- Closes the top of a lift table that sinks into a well in a walk-on deck, and guards toes round its rim.
- Datum: the table's middle, top face z = 0.
- Well opening: 1,460 x 2,202 mm. A clip-on safety edge grips the lowest 10 mm of the rim and adds 3 mm all round.
- The rim must reach down to z = -110.
- Underneath, a bellows frame of 1,360 x 2,144 mm lies flat against the cover.
- Held to beams by M6 at x = ±600, y = ±990. M8 screws of the base plate above pass through at x = ±150 and ±540, y = ±990.
- The base plate lies flat on top.
- Leads pass in 20 mm grommets at (-490, 70), (-490, 130), (-20, 735) and (500, 295), and in an 8 mm hole at (-694, 100).
- The lift carries its mass on every stroke. 120 a year.

Cover and toe guard can be one sheet: a shallow tray turned upside down, 1,444 x 2,174 mm, with its edges folded down 110 mm. That leaves 5 mm to the well's long sides, with the safety edge on.

The rim has to keep straight over two metres and take a clip-on edge, so I want thickness without weight. In 6 mm 5052 the blank weighs about 63 kg; 3 mm steel would be 92 kg. This alloy folds well at an inside radius of 9 mm. That radius also leaves exactly 2,144 mm of flat underneath, the length of the bellows frame.

The four corners stay open, because the flanges stop short of each other. No weld is needed there.

Four countersunk holes keep the M6 heads below the base plate. The other holes are plain.

CAD program (CadQuery, mm):

```python
"""Table cover. Its edges are folded down as the toe guard.
Here z = 0 is the sheet's underside: the top face lies at z = 6, and the rim ends at z = -104."""

import cadquery as cq

CLEAR = {3: 3.4, 4: 4.5, 5: 5.5, 6: 6.6, 8: 9, 10: 11, 12: 13.5, 16: 17.5}
LEAD_HOLE = 8
UPPER_Z = 254.5
TRACK = (100, 45, 10)
BEAM_Y = 1000
BASE_BEAM = (100, 100, 8, 16)
TABLE_BEAM = (80, 100, 8, 16)
TABLE_Z = UPPER_Z - 0.5
TRACK_L = 2 * BEAM_Y - BASE_BEAM[0]
TABLE_T = 6
TABLE_TOP, TABLE_BEAM_Y = TABLE_Z + TRACK[0] / 2 + TABLE_T, (TRACK_L + TABLE_BEAM[0]) / 2
TABLE_SCREWS = (1200, 2 * TABLE_BEAM_Y)
TOE_GUARD, TOE_GUARD_Z = (1444, 2174), 200
TRIP_LEAD = (-694, 100)
PAD_LEAD_Y = 295
PAD_BUSH_X = 500
BASE_SCREWS_X = (-540, -150, 150, 540)
JUNCTION_AT = (-630, 25)
JUNCTION_HOLE = (140, 45)
CABLE_HOLE = 20
MAST_AT = (-20, 735)
BOTH = (-1, 1)

JUNCTION_HOLES = [JUNCTION_HOLE, (JUNCTION_HOLE[0], JUNCTION_HOLE[1] + 60)]
TABLE_CABLE_HOLES = [*((JUNCTION_AT[0] + x, JUNCTION_AT[1] + y) for x, y in JUNCTION_HOLES), MAST_AT, (PAD_BUSH_X, PAD_LEAD_Y)]
BASE_SCREWS = [(x, s * TABLE_SCREWS[1] / 2) for x in BASE_SCREWS_X for s in BOTH]


def pan(width, length, height, t, radius):
    """A sheet with its underside on z = 0 and its edges folded down; radius: inside the folds."""
    relief = radius + 1.5 * t

    def trough(plane, across, along):
        a = across / 2
        flat = a - radius - t
        rim = t - height
        return (
            cq.Workplane(plane)
            .moveTo(-a, rim)
            .lineTo(-a, -radius)
            .tangentArcPoint((-flat, t), relative=False)
            .lineTo(flat, t)
            .tangentArcPoint((a, -radius), relative=False)
            .lineTo(a, rim)
            .lineTo(a - t, rim)
            .lineTo(a - t, -radius)
            .tangentArcPoint((flat, 0), relative=False)
            .lineTo(-flat, 0)
            .tangentArcPoint((t - a, -radius), relative=False)
            .lineTo(t - a, rim)
            .close()
            .extrude(along / 2 - relief, both=True)
        )

    return trough("XZ", width, length).union(trough("YZ", length, width))


cover = (
    pan(*TOE_GUARD, TABLE_TOP - TOE_GUARD_Z, TABLE_T, radius=1.5 * TABLE_T)
    .faces(">Z")
    .workplane(origin=(0, 0, TABLE_T))
    .pushPoints(BASE_SCREWS)
    .hole(CLEAR[8])
    .pushPoints(TABLE_CABLE_HOLES)
    .hole(CABLE_HOLE)
    .pushPoints([TRIP_LEAD])
    .hole(LEAD_HOLE)
    .rarray(*TABLE_SCREWS, 2, 2)
    .cskHole(CLEAR[6], 2 * 1.12 * 6, 90)
)

result = cover
```
